Each arm of our four-armed spraying drone carries a sealed motor controller on a narrow saddle. The controller's lugs are wider apart than the saddle, so an adapter has to go between: 1,200 a year.

From the centre of the controller's base, x along the arm toward the motor: the controller is 86 x 38 mm and weighs 130 g. It has 3 mm thick lugs for M3 screws at x ±38.5, y ±14.5, put in from above; those screws are 6 mm long under the head. The saddle's flat top is 26 mm wide and runs from x -33 to 11, with M3 threads at x -8 and 5 on the centreline. The controller's base lies flat over those. A 16 mm cable port comes up through the saddle at x -22 and must stay open.

It sits in the propeller's wash, with vibration, spray and -10 to 40 °C.

A flat plate with the controller's own outline, 86 x 38 mm, is all that's needed, laser-cut from 6061-T6 and anodised.

The thickness is 3 mm because of the threads. The controller's 6 mm screws pass 3 mm of lug and then fill 3 mm of tray, six turns of M3, without standing out below. No nuts have to be held under the overhang.

The two screws into the saddle lie under the controller, so their heads must be flush. Countersinks of 6.8 mm at 90 degrees go 1.7 mm deep and leave 1.3 mm of plate beneath. That fixes the order of fitting: tray first, controller after.

The 16 mm port is cut in line with the saddle's. About 32 mm of the plate overhangs the saddle toward the motor. With only 130 g on top, 3 mm of aluminium carries that without ribs.

CAD program (FreeCAD, mm):

```python
"""Controller tray. z = 0 is its underside, on the saddle; the controller's base lies at z = 3, centred on x = y = 0.
The constants that start from ARM_LENGTH count x from the arm's fold axis; less CASE_X, they count from the controller's centre."""

import FreeCAD as App
import Part
from FreeCAD import Vector

ARM_LENGTH = 402                     # fold axis to rotor axis
CLEAR = {3: 3.4, 4: 4.5, 5: 5.5}     # clearance holes
CASE_X = ARM_LENGTH - 86
CASE_L = 86
CASE_W = 38
TRAY_T = 3
TRAY_SINK_D = 6.8
CASE_SCREWS = [(x, y) for x in (38.5, -38.5) for y in (14.5, -14.5)]
TRAY_SCREW_XS = (ARM_LENGTH - 94, ARM_LENGTH - 81)
CASE_PORT_X = ARM_LENGTH - 108
CASE_PORT_D = 16

tray = Part.makeBox(CASE_L, CASE_W, TRAY_T, Vector(-CASE_L / 2, -CASE_W / 2, 0))
corners = [e for e in tray.Edges if abs(e.CenterOfMass.z - TRAY_T / 2) < 0.01]
tray = tray.makeFillet(3, corners)

tray = tray.cut(Part.makeCylinder(CASE_PORT_D / 2, TRAY_T, Vector(CASE_PORT_X - CASE_X, 0, 0)))
for x, y in CASE_SCREWS:
    tray = tray.cut(Part.makeCylinder(3 / 2, TRAY_T, Vector(x, y, 0)))  # M3

for x in TRAY_SCREW_XS:
    tray = tray.cut(Part.makeCylinder(CLEAR[3] / 2, TRAY_T, Vector(x - CASE_X, 0, 0)))
    # 90 degree countersink: as deep as its radius
    sink_r = TRAY_SINK_D / 2
    tray = tray.cut(Part.makeCone(0, sink_r, sink_r, Vector(x - CASE_X, 0, TRAY_T - sink_r)))

result = tray
Part.show(result)
```
